Body panel for the front of a small wheeled robot platform. Datum: floor level on the centreline; x points rearward.

- The outside follows these corners in plan: x = -196, y = ±179, then x = -137, y = ±246. There it meets the steel side panels, which run straight back.
- The top plate rests at z = 294.
- The steel floor pan's front ramp ends against the panel's inside, just above z = 140.
- Wheels: 244 mm diameter, from y = ±204 to ±278, axle at x = -30, z = 122. Keep at least 8 mm away.
- A steel weight inside reaches x = -191.
- Loads are knocks from feet and furniture only.
- Indoor use; visible from all sides, and painted together with the chassis.

Twenty a year.

One folded sheet gives the whole nose with no seam at its front corners. It is laser-cut from 2 mm DC01, which folds cleanly and welds to the steel chassis before everything is powder-coated together.

The front is 355 mm wide and runs from z = 140 to 294, so it hides the end of the floor pan's ramp. Two wings fold back by 41.4° and end at the side panels.

The wheels shape the lower edge. At z = 140, a wing's rear end would lie 108 mm from the axle, inside the tyre's 122 mm radius. So the edge stays level for 10 mm and then rises to z = 202. There it passes about 11 mm outside the tyre.

With 2 mm sheet, the inner face lies at x = -194, which leaves 3 mm to the weight.

CAD program (build123d, mm):

```python
"""Nose skirt. Here x is the brief's y, y is the height over the floor, and z runs rearward from the panel's front face, at the brief's x = -196."""

import math
from types import SimpleNamespace
from build123d import *

NOSE, NOSE_HALF, SHOULDER, HALF_WIDTH, WAIST, TAIL, TAIL_HALF = -196, 179, -137, 246, 140, 422, 79
TOP, TOP_THICK = 300, 6
SKIRT = SimpleNamespace(thick=2, nose=140, shoulder=202, side=123, low=84, tail=196, arch=140, slope=(100, 129, 209))  # nose, shoulder: height of this panel's lower edge at the front and at the wings' rear ends; the values after them are for other panels
UP = (0, 0, 1)


def mirrored(half):
    return [*half, *((x, -y) for x, y in reversed(half))]


def broken(corners):
    """The points of a closed outline whose corners are (u, v) or (u, v, chamfer)."""
    points = []
    for k, corner in enumerate(corners):
        if len(corner) == 2:
            points.append(tuple(corner))
            continue
        for other in (corners[k - 1], corners[(k + 1) % len(corners)]):
            share = corner[2] / math.dist(corner[:2], other[:2])
            points.append((corner[0] + (other[0] - corner[0]) * share, corner[1] + (other[1] - corner[1]) * share))
    return points


def outline(corners, plane=Plane.XY):
    """A sketch of straight lines."""
    points = broken(corners)
    if sum(a[0] * b[1] - b[0] * a[1] for a, b in zip(points, points[1:] + points[:1])) < 0:
        points.reverse()
    with BuildSketch(plane) as sketch:
        Polygon(*points, align=None)
    return sketch.sketch


def panel(face, parent=None, edge=None, angle=0):
    """A flat of a folded piece. It hangs to the left of an edge of its parent, which is its own x axis, and is folded up by angle."""
    return SimpleNamespace(face=face, parent=parent, edge=edge, angle=angle)


def edge_frame(flat):
    start, end = (Vector(p) for p in flat.edge)
    return Plane(start, x_dir=end - start, z_dir=UP).location, (end - start).length


EAVE = TOP - TOP_THICK
NOSE_ANGLE = math.degrees(math.atan2(SHOULDER - NOSE, HALF_WIDTH - NOSE_HALF))
PLAN = mirrored([(NOSE, NOSE_HALF), (SHOULDER, HALF_WIDTH), (WAIST, HALF_WIDTH), (TAIL, TAIL_HALF)])


def setback(angle, length):
    return length * math.tan(math.radians(angle / 2))


def wing(x, hand, bottom, angle, corners):
    """A skirt's flat that hangs on an upright bend at x; corners: (out from the bend, height)."""
    ends = [(x, EAVE), (x, bottom)][::hand]
    return panel(outline([(hand * (ends[0][1] - z), out) for out, z in corners]), 0, ends, angle)


def nose_skirt_panels():
    half = NOSE_HALF - setback(NOSE_ANGLE, 2 * SKIRT.thick)
    length = math.dist(*PLAN[:2]) - setback(NOSE_ANGLE, 2 * SKIRT.thick) - setback(90 - NOSE_ANGLE, SKIRT.thick)
    corners = [(0, EAVE), (0, SKIRT.nose), (10, SKIRT.nose), (length, SKIRT.shoulder), (length, EAVE)]
    return [panel(outline([(-half, SKIRT.nose), (half, SKIRT.nose), (half, EAVE), (-half, EAVE)])), *(wing(hand * half, hand, SKIRT.nose, NOSE_ANGLE, corners) for hand in (1, -1))]


panels = nose_skirt_panels()
thick = SKIRT.thick

frames = [Location()]
with BuildPart() as sheet:
    extrude(panels[0].face, amount=thick, dir=UP)
    for flat in panels[1:]:
        edge, length = edge_frame(flat)
        edge, axis = frames[flat.parent] * edge, 2 * thick if flat.angle > 0 else -thick
        frames.append(edge * Pos(0, 0, axis) * Rot(flat.angle, 0, 0) * Pos(0, 0, -axis))
        bend = outline([(0, 0), (length, 0), (length, thick), (0, thick)], Plane.XZ).face()
        add(edge * Solid.revolve(bend, abs(flat.angle), Axis((0, 0, axis), (flat.angle, 0, 0))))
        add(frames[-1] * Solid.extrude(flat.face.face(), (0, 0, thick)))

result = sheet.part
```
